- The moving table of an air slide; it carries tooling and runs on two rows of 3 mm balls.
- Datum: end plate's seat X 0 (X rearward), centre line Y 0, ball centres Z 0.
- Balls at Y ±14.75, 14 loaded a row, four-point contact at 45°. The fixed block between them is 29 wide and reaches Z 3.5; the frame's top is at Z -5.5.
- Over a 30 mm stroke the guide lies between X 2.2 and 86.8 and must stay covered.
- End plate: M5 at Y ±19.5, Z 4.5.
- Tooling: M5 at X 11 and 59, Y ±12; 5 mm dowels at the same X, Y 0.
- Mounting screws, 8.5 mm heads, pass at X 22 and 70, Y 0.
- Stop dog on side -Y: M5 at X 53.5 and 63.5, Z 5; 1,074 N rearward.
- Rear stop strikes at Y -20.5, Z 2: 982 N.
- Moments 15 N m pitch or yaw, 30 roll. Top below Z 15. 2,000 a year.

The raceways must be hard and the many threads must not be brittle, so I use 16MnCr5: milled from flat bar, case hardened about 0.6 mm deep with the threads masked from the carbon, then form ground, and nickel plated with the raceways masked, as nickel there would flake under the balls and upset their preload.

The section is a channel, 50 mm wide and 13 mm high. Its 30 by 6.5 mm hollow clears the block by 0.5 mm at the sides and the top. The legs are 10 mm wide, which leaves solid steel outside the raceway for the rear stop to strike. Length is 87.5 mm, just enough to cover the guide at both ends of travel.

Each raceway is a gothic arch with flanks of 1.56 mm radius, 0.52 of the ball, and a grease groove at its root. Tooling sits on two lands 0.3 mm high, ground to the same datum as the raceways.

The dog sits in a slot 0.5 mm deep, whose flank helps its screws. Its threads end 2.4 mm from the raceway and their core holes 1.9 mm, clear of the hard case.

CAD program (CadQuery, mm):

```python
"""Table. Origin: rear face, centre line, underside of the legs. X runs forward, against the brief's; the ball centres lie at Z 2.5."""

import math
import cadquery as cq

# A tapped hole is (d, pitch, deep, drilled): the tap goes to deep, the core hole to drilled
EDGE = 0.3  # broken edges and hole mouths
PLAY = 0.05  # on each side of the dog in its slot
DRILL_POINT = 140
SINK_EDGE = 0.2
BODY_L = 87
HOLE_PITCH = 48
MOUNT_X = 19
LOCATE_D, LOCATE_SLOT_L, LOCATE_AHEAD = 5, 6, 11  # hole and slot for ISO 2338 pins of 5 mm
LOCATE_DEEP, LOCATE_R = 5, 0.5
TABLE_L, TABLE_W, TABLE_H, TABLE_CHAMFER, LEG_CHAMFER = 87.5, 50, 13, 2.5, 1
HEIGHT = 37
HOME_GAP = 2  # between body and end plate with the table home
LAND_IN, LAND_OUT, LAND_H = 7, 17.5, 0.3
ACCESS_D = 10.5
WORK_Y = 12
WORK_TAP = (5, 0.8, 7, 7)  # right through; screws may enter 6.5
CHANNEL_W, CHANNEL_H, CHANNEL_R = 30, 6.5, 1
PLATE_SCREW_Y, PLATE_SCREW_Z = 19.5, 31
PLATE_TAP = (5, 0.8, 7, 8.5)
DOG_SEAT = 0.5  # depth of the slot whose flanks take the dog's knock
DOG_TAP = (5, 0.8, 6.7, 7.9)  # ends 1.9 from the raceway, three times its case
BALL_D, BALL_Y, BALL_Z = 3, 14.75, 26.5  # picked in grades of 0.001 to be 0.001 to 0.004 oversize: a preload of 46 N a contact at most
RACE_R = 0.52 * BALL_D  # of each flank
RACE_RELIEF, RACE_ROOT = 0.6, 1.8  # grease groove at the root of each arch: its width, and its floor from the balls' centres
ENTRY, ENTRY_L = 0.4, 1  # ramp at the raceways' front end: at assembly it eases the table over the guide's rubber scraper, and the balls in
DOG_X = 19
DOG_L = 23
DOG_CHAMFER = 1.3
DOG_SCREW_PITCH = 10
DOG_SCREW_Z = 31.5
TABLE_Z = HEIGHT - TABLE_H
PLATE_X = BODY_L + HOME_GAP
TABLE_X = PLATE_X - TABLE_L
MOUNTS_X = (MOUNT_X, MOUNT_X + HOLE_PITCH)
ACCESS_X = [x - TABLE_X for x in MOUNTS_X]
WORK_X = [x + LOCATE_AHEAD for x in ACCESS_X]
DOG_MID = DOG_X + DOG_L / 2 - TABLE_X
DOG_SEAT_L = DOG_L - 2 * DOG_CHAMFER + 2 * PLAY
ARCH_OFFSET = (RACE_R - BALL_D / 2) * math.cos(math.radians(45))  # of a flank's centre from the ball's, across and upright
UP = (0, 0, 1)
FORWARD = (1, 0, 0)
NEAR = (0, -1, 0)
FAR = (0, 1, 0)


def holes(body, mouths, facing, *steps, edge=EDGE, point=False):
    """Cuts a stepped hole, (diameter, depth) from the mouth inward, at each mouth in a face that looks along facing."""
    corners, top = [(0, 0), (steps[0][0] / 2 + edge, 0)], edge
    for d, deep in steps:
        corners += [(d / 2, -top), (d / 2, -deep)]
        top = deep
    tip = steps[-1][0] / 2 / math.tan(math.radians(DRILL_POINT / 2)) if point else 0
    corners.append((0, -top - tip))
    cutter = cq.Workplane("XZ").polyline(corners).close().revolve(360, (0, 0, 0), (0, 1, 0)).val()
    for mouth in mouths:
        body = body.cut(cutter.moved(cq.Location(cq.Plane(origin=mouth, normal=facing))))
    return body


def tapped(body, mouths, facing, tap):
    """Cuts a tapped hole with its core hole at each mouth."""
    d, pitch, deep, drilled = tap
    core = [(d - pitch, drilled)] if drilled > deep else []
    return holes(body, mouths, facing, (d, deep), *core, point=bool(core))


def flank(row, y, z):
    """One flank of an arch, turned about its centre line. row: -1 near, 1 far; its front end passes over the scraper first."""
    return (
        cq.Workplane(cq.Plane(origin=(0, y, z), xDir=(0, -row, 0), normal=(0, 0, row)))
        .polyline([(0, 0), (RACE_R, 0), (RACE_R, TABLE_L - ENTRY_L), (RACE_R + ENTRY, TABLE_L), (0, TABLE_L)])
        .close()
        .revolve(360, (0, 0, 0), (0, 1, 0))
    )


def raceways(body, z):
    """Cuts the gothic arches of both rows of balls, with their grease grooves."""
    for row in (-1, 1):
        y = row * (BALL_Y - ARCH_OFFSET)
        arch = flank(row, y, z - ARCH_OFFSET).intersect(flank(row, y, z + ARCH_OFFSET))
        groove = cq.Workplane(origin=(TABLE_L / 2, row * BALL_Y, z)).box(TABLE_L, 2 * RACE_ROOT, RACE_RELIEF)
        body = body.cut(arch).cut(groove)
    return body


half, deck, race_z = TABLE_W / 2, TABLE_H - LAND_H, BALL_Z - TABLE_Z
side = [(half - LEG_CHAMFER, 0), (half, LEG_CHAMFER), (half, deck - TABLE_CHAMFER), (half - TABLE_CHAMFER, deck),
        (LAND_OUT, deck), (LAND_OUT, TABLE_H), (LAND_IN, TABLE_H), (LAND_IN, deck)]
channel = cq.Workplane("YZ").rect(CHANNEL_W, 2 * CHANNEL_H).extrude(TABLE_L).edges("|X").fillet(CHANNEL_R)
table = (
    cq.Workplane("YZ")
    .polyline(side + [(-y, z) for y, z in reversed(side)])
    .close()
    .extrude(TABLE_L)
    .cut(channel)
)
table = raceways(table, race_z)

# Access, work and locating holes
table = holes(table, [(x, 0, deck) for x in ACCESS_X], UP, (ACCESS_D, deck), edge=SINK_EDGE)
table = tapped(table, [(x, s * WORK_Y, TABLE_H) for x in WORK_X for s in (-1, 1)], UP, WORK_TAP)
table = holes(table, [(WORK_X[1], 0, deck)], UP, (LOCATE_D, LOCATE_DEEP), edge=SINK_EDGE)
slot = cq.Workplane(origin=(WORK_X[0], 0, deck)).slot2D(LOCATE_SLOT_L, LOCATE_D).extrude(-LOCATE_DEEP)
slot_mouth = cq.selectors.BoxSelector(
    (WORK_X[0] - LOCATE_SLOT_L / 2 - PLAY, -LOCATE_D / 2 - PLAY, deck - PLAY),
    (WORK_X[0] + LOCATE_SLOT_L / 2 + PLAY, LOCATE_D / 2 + PLAY, deck + PLAY),
)
locating_floors = cq.selectors.BoxSelector(
    (WORK_X[0] - PLAY, -PLAY, deck - LOCATE_DEEP - PLAY),
    (WORK_X[1] + PLAY, PLAY, deck - LOCATE_DEEP + PLAY),
)
table = table.cut(slot).edges(slot_mouth).chamfer(SINK_EDGE)
table = table.faces(locating_floors).edges().fillet(LOCATE_R)

# End plate fixings and dog seats
table = tapped(table, [(TABLE_L, s * PLATE_SCREW_Y, PLATE_SCREW_Z - TABLE_Z) for s in (-1, 1)], FORWARD, PLATE_TAP)
for s, facing in ((-1, NEAR), (1, FAR)):
    seat = (
        cq.Workplane(origin=(DOG_MID, 0, 0))
        .polyline([
            (-DOG_SEAT_L / 2 - DOG_SEAT, s * half),
            (DOG_SEAT_L / 2 + DOG_SEAT, s * half),
            (DOG_SEAT_L / 2, s * (half - DOG_SEAT)),
            (-DOG_SEAT_L / 2, s * (half - DOG_SEAT)),
        ])
        .close()
        .extrude(TABLE_H)
    )
    screws = [(DOG_MID + k * DOG_SCREW_PITCH / 2, s * (half - DOG_SEAT), DOG_SCREW_Z - TABLE_Z) for k in (-1, 1)]
    table = tapped(table.cut(seat), screws, facing, DOG_TAP)

result = table
```
